- Carries a gearmotor with its wheel and swings on a pin, from 3° down to 4.5° up. 50 a year.
- Datum: the pin's centre, x outward, y rearward along the pin, z up.
- Pin: 8 mm, between bracket ears 58 apart inside. Two bushes turn on it: 10 mm outside, with 1 mm flanges facing the ears.
- Gearmotor: 36 across, 135 long, pointing inward from its face at x = 156, axis at z = 6. Boss 22; four M3 on a 28 circle, at 45°.
- Spring: 22 outside, stands at (100, -44) on a surface at z = 10. A fixed 9 mm neck runs down through its middle. The 16 mm shoulder above the neck and a 20 mm washer at its lower end stop the swing.
- Loads: spring 48 to 69 N down; tyre at x = 172, up to 45 N up and 27 N along y.
- The floor is at z = -44; sills of 13 mm pass beneath. Damp wiping, lint.

One piece has to hold pin, motor and spring in fixed relation, so I fold it from 2 mm DC01 steel. The bush holes are reamed in line after bending. Then the arm is zinc-plated against the damp wiping.

The body is a channel 55 mm wide, open at the top. With two bush flanges it leaves 0.5 mm to each ear. The underside of its floor is at z = -17, 27 mm above the ground, and its upper face is 3 mm under the motor. The cheeks are 29 mm high round the pin and 21 mm along the motor.

The channel's floor turns up at the outer end into the motor's plate, 44 mm wide, with a 22.2 mm hole that centres the boss.

The front cheek turns out into a ledge 40 mm wide for the spring. At 69 N, 16.5 mm from the cheek, it sees about 43 MPa. Its slot of 15 x 13 mm leaves the neck about 2 mm or more on every side as the arm tilts. It is narrower than the shoulder and the washer, so the ledge meets both stops.

The model, in FreeCAD:

```python
"""Left arm. A channel under the motor, with the motor's plate turned up at its end and the spring's ledge turned out in front."""

import math
import FreeCAD as App
import Part
from FreeCAD import Vector

SHEET, SHEET_R = 2, 2
M3_HOLE = 3.4
WHEEL_D = 100
GEARBOX_X = 184
AXLE_Z = WHEEL_D / 2
PIVOT_X, PIVOT_Z = 28, 44
ARM_W, ARM_NOSE, ARM_DROP, CHEEK_L, CHEEK_TOP = 55, 12, 17, 148, 4  # the underside is 27 above the ground
MOTOR_PLATE, PLATE_R = (44, 26), 12
LEDGE_W, LEDGE_OUT, LEDGE_TOP = 40, 58, 10
BUSH_D = 10
POST_AT = (100, -44)
POST_SLOT = (15, 13)
MOTOR_PCD = 28
GEAR_BOSS = (22, 2)

X, Y, Z = Vector(1, 0, 0), Vector(0, 1, 0), Vector(0, 0, 1)


def polar(diameter, count, start=0):
    turns = [math.radians(start + 360 * k / count) for k in range(count)]
    return [(diameter / 2 * math.cos(t), diameter / 2 * math.sin(t)) for t in turns]


def bend(before, at, after, radius):
    """Where a radius begins, peaks and ends in a corner."""
    a, b = (before - at).normalize(), (after - at).normalize()
    half = a.getAngle(b) / 2
    reach = radius / math.tan(half)
    return at + a * reach, at + (a + b).normalize() * (radius / math.sin(half) - radius), at + b * reach


def outline(corners, origin, along):
    """A face through corners (u, v) or (u, v, radius), drawn upright with u along a direction and v up."""
    points = [origin + along * c[0] + Z * c[1] for c in corners]
    turns = [bend(points[k - 1], p, points[(k + 1) % len(points)], c[2]) if len(c) > 2 else (p,) for k, (p, c) in enumerate(zip(points, corners))]
    edges = []
    for this, following in zip(turns, turns[1:] + turns[:1]):
        if len(this) > 1:
            edges.append(Part.Arc(*this).toShape())
        edges.append(Part.LineSegment(this[-1], following[0]).toShape())
    return Part.Face(Part.Wire(edges))


def slot(length, width, centre):
    """A face with round ends, its length along x."""
    reach, radius = (length - width) / 2, width / 2
    a, b = centre + Vector(-reach, -radius, 0), centre + Vector(reach, -radius, 0)
    c, d = centre + Vector(reach, radius, 0), centre + Vector(-reach, radius, 0)
    return Part.Face(Part.Wire([
        Part.LineSegment(a, b).toShape(),
        Part.Arc(b, centre + X * (length / 2), c).toShape(),
        Part.LineSegment(c, d).toShape(),
        Part.Arc(d, centre - X * (length / 2), a).toShape(),
    ]))


MOTOR_HOLES = polar(MOTOR_PCD, 4, 45)


def channel(left, right, bottom, top):
    """The section of a sheet channel that is open at the top."""
    t, r = SHEET, SHEET_R
    return [(left, top), (left, bottom, r + t), (right, bottom, r + t), (right, top), (right - t, top), (right - t, bottom + t, r), (left + t, bottom + t, r), (left + t, top)]


t, r, half, face, web = SHEET, SHEET_R, ARM_W / 2, GEARBOX_X - PIVOT_X, -ARM_DROP
cheek = [(-ARM_NOSE, web - 1), (CHEEK_L, web - 1), (CHEEK_L, CHEEK_TOP, 5), (3 * ARM_NOSE, CHEEK_TOP), (ARM_NOSE, ARM_NOSE, 10), (-ARM_NOSE, ARM_NOSE, 10)]
plate = [(CHEEK_L, web), (face + t, web, r + t), (face + t, MOTOR_PLATE[1]), (face, MOTOR_PLATE[1]), (face, web + t, r), (CHEEK_L, web + t)]
ledge = [(t - half, 0), (t - half, LEDGE_TOP, r + t), (-LEDGE_OUT, LEDGE_TOP), (-LEDGE_OUT, LEDGE_TOP - t), (-half, LEDGE_TOP - t, r), (-half, 0)]
motor = Vector(face, 0, AXLE_Z - PIVOT_Z)

arm = outline(channel(-half, half, web, ARM_NOSE), X * -ARM_NOSE, Y).extrude(X * (ARM_NOSE + CHEEK_L))
arm = arm.common(outline(cheek, Y * -half, X).extrude(Y * ARM_W))

motor_plate = outline(plate, Y * (-MOTOR_PLATE[0] / 2), X).extrude(Y * MOTOR_PLATE[0])
corners = [e for e in motor_plate.Edges if e.CenterOfMass.z > MOTOR_PLATE[1] - 0.01 and e.Length < t + 0.01]
motor_plate = motor_plate.makeFillet(PLATE_R, corners)

spring_ledge = outline(ledge, X * (POST_AT[0] - LEDGE_W / 2), Y).extrude(X * LEDGE_W)
corners = [e for e in spring_ledge.Edges if e.CenterOfMass.y < -LEDGE_OUT + 0.01 and e.Length < t + 0.01]
spring_ledge = spring_ledge.makeFillet(8, corners)

arm = arm.fuse([motor_plate, spring_ledge]).removeSplitter()

holes = [
    slot(*POST_SLOT, Vector(*POST_AT, LEDGE_TOP)).extrude(Z * -t),
    Part.makeCylinder(BUSH_D / 2, ARM_W, Y * -half, Y),
    Part.makeCylinder((GEAR_BOSS[0] + 0.2) / 2, t, motor, X),
]
holes += [Part.makeCylinder(M3_HOLE / 2, t, motor + Vector(0, y, z), X) for y, z in MOTOR_HOLES]

result = arm.cut(holes)
Part.show(result)
```
